Two water tanks of a cleaning robot stand on this shelf, with 530 N of water between them; 3,000 shelves a year. It is welded between side walls 412 mm apart, a bulkhead at y -222 and a rear plate that stands on it from y 200 to 205. Positions are (x, y) from the centreline, x to the left, y rearward. The rear tank's sump hangs below the shelf's level on the left, from x 135 outward and y 12 to 196; the round that leads down into it starts at x 125. Tank outlets with M20 × 1.5 tails come down at (-105, -105) and (-52, 60). A 32 mm air pipe passes at (-132, 100), and a vacuum motor hangs round it on three M5 screws at 72 mm radius, at 2°, 122° and 242° from x toward y. A 20 mm hose passes at (0, 0). Two lift actuators hang below, on pairs of M5 screws 38 apart, fore and aft, about (0, -176) and (0, 200), and push with up to 750 N each. It may get wet.

Vacuum motor, actuators and tank outlets are all screwed to this plate, so it has to hold threads. I use 6 mm S235, laser-cut flat and tapped: that gives four turns of M20 × 1.5, enough for each tank outlet to screw into the shelf and clamp its tank down at the same time.

The left rear corner is cut away from x 123 outward and from y 8 back, which leaves 2 mm to the start of the sump's round and 4 mm ahead of the sump.

The rear actuator's second screw lies behind the rear plate, at y 219. A tongue 50 wide runs out to y 231 for it. Half of 750 N at 14 mm from the plate bends the tongue at 375 × 14 / 300 = 18 MPa.

The air pipe's hole is 52 mm, wide enough for the rubber seal round it as well, and the hose has 3 mm all round. The straight edges meet the walls and the bulkhead, where they are welded. Bare S235 rusts when it gets wet, so the shelf is painted with the frame after welding, with its threads plugged.

The part in FreeCAD (millimetres):

```python
"""Shelf."""

import math
import FreeCAD as App
import Part
from FreeCAD import Vector

SIDES = (1, -1)  # left, right
WALL_T = 5
SHELF_T = 6
WALL_X = 206
BULKHEAD_Y, REAR_PLATE_Y, SHELF_Z = -222, 200, 410  # their faces toward the tanks
REAR_PLATE_FACE = REAR_PLATE_Y + WALL_T
SHELF_FACE = SHELF_Z - SHELF_T
CLEVIS_L = 54
CLEVIS_PITCH = 38
DECK_RAM_Y = -176
ARM_RAM_Y = 200
CLEAN_TANK = (-218, 8, 828, 70, 28)  # front, rear, top; front and rear corner radius
SUMP_STEP = (135, 155)
STRAINERS = [(-105, -105), (-52, 60)]
STRAINER_D = 20
SPILL_DRAIN = (0, 0)
SPILL_HOSE_D = 20
VACUUM_AT = (-132, 100)
VACUUM_BOLT_R = 72
PIPE_SEAL_D = 40
VACUUM_TURN = 152


def sin(a):
    return math.sin(math.radians(a))


def cos(a):
    return math.cos(math.radians(a))


def whole(half):
    """A symmetric outline from its +x half, which runs upward."""
    return [*half, *[(-p[0], *p[1:]) for p in reversed(half)]]


def corners(points):
    """Each corner (x, y, radius) of a closed outline as place, way in, way out and radius."""
    spots = [Vector(p[0], p[1], 0) for p in points]
    for k, (p, here) in enumerate(zip(points, spots)):
        yield here, (here - spots[k - 1]).normalize(), (spots[(k + 1) % len(spots)] - here).normalize(), sum(p[2:])


def strokes(points):
    """The lines and corner arcs of an outline, in order."""
    turns, edges = [], []
    for here, a, b, r in corners(points):
        if r:
            half = a.getAngle(b) / 2
            reach = r * math.tan(half)
            crown = here + (b - a).normalize() * (r / math.cos(half) - r)
            turns.append((here - a * reach, crown, here + b * reach))
        else:
            turns.append((here, None, here))
    for (start, crown, end), (ahead, _, _) in zip(turns, turns[1:] + turns[:1]):
        if crown is not None:
            edges.append(Part.Arc(start, crown, end).toShape())
        if (ahead - end).Length > 1e-4:
            edges.append(Part.LineSegment(end, ahead).toShape())
    return edges


def outline(points):
    return Part.Face(Part.Wire(strokes(points)))


VACUUM = App.Placement(Vector(*VACUUM_AT, SHELF_FACE), App.Rotation(Vector(0, 0, 1), VACUUM_TURN))


def clevis_screws(y):
    return [(0, y + k * CLEVIS_PITCH / 2) for k in SIDES]


VACUUM_LUGS = [(VACUUM_BOLT_R * cos(a), VACUUM_BOLT_R * sin(a)) for a in (-30, 90, 210)]


def vacuum_screws():
    spots = [VACUUM.multVec(Vector(x, y, 0)) for x, y in VACUUM_LUGS]
    return [(p.x, p.y) for p in spots]


tongue, step = ARM_RAM_Y + CLEVIS_L / 2 + 4, SUMP_STEP[0] - 12
edge = whole([(WALL_X, BULKHEAD_Y), (WALL_X, REAR_PLATE_FACE), (25, REAR_PLATE_FACE, 5), (25, tongue, 8)])
edge[1:2] = [(WALL_X, CLEAN_TANK[1]), (step, CLEAN_TANK[1], 15), (step, REAR_PLATE_FACE)]  # the sump hangs through here
holes = {
    PIPE_SEAL_D + 12: [VACUUM_AT],
    SPILL_HOSE_D + 6: [SPILL_DRAIN],
    STRAINER_D: STRAINERS,  # M20 x 1.5
    5: vacuum_screws() + clevis_screws(DECK_RAM_Y) + clevis_screws(ARM_RAM_Y),
}
part = outline(edge).extrude(Vector(0, 0, SHELF_T))
for d, places in holes.items():
    for x, y in places:
        part = part.cut(Part.makeCylinder(d / 2, SHELF_T, Vector(x, y, 0)))

result = part
Part.show(result)
```
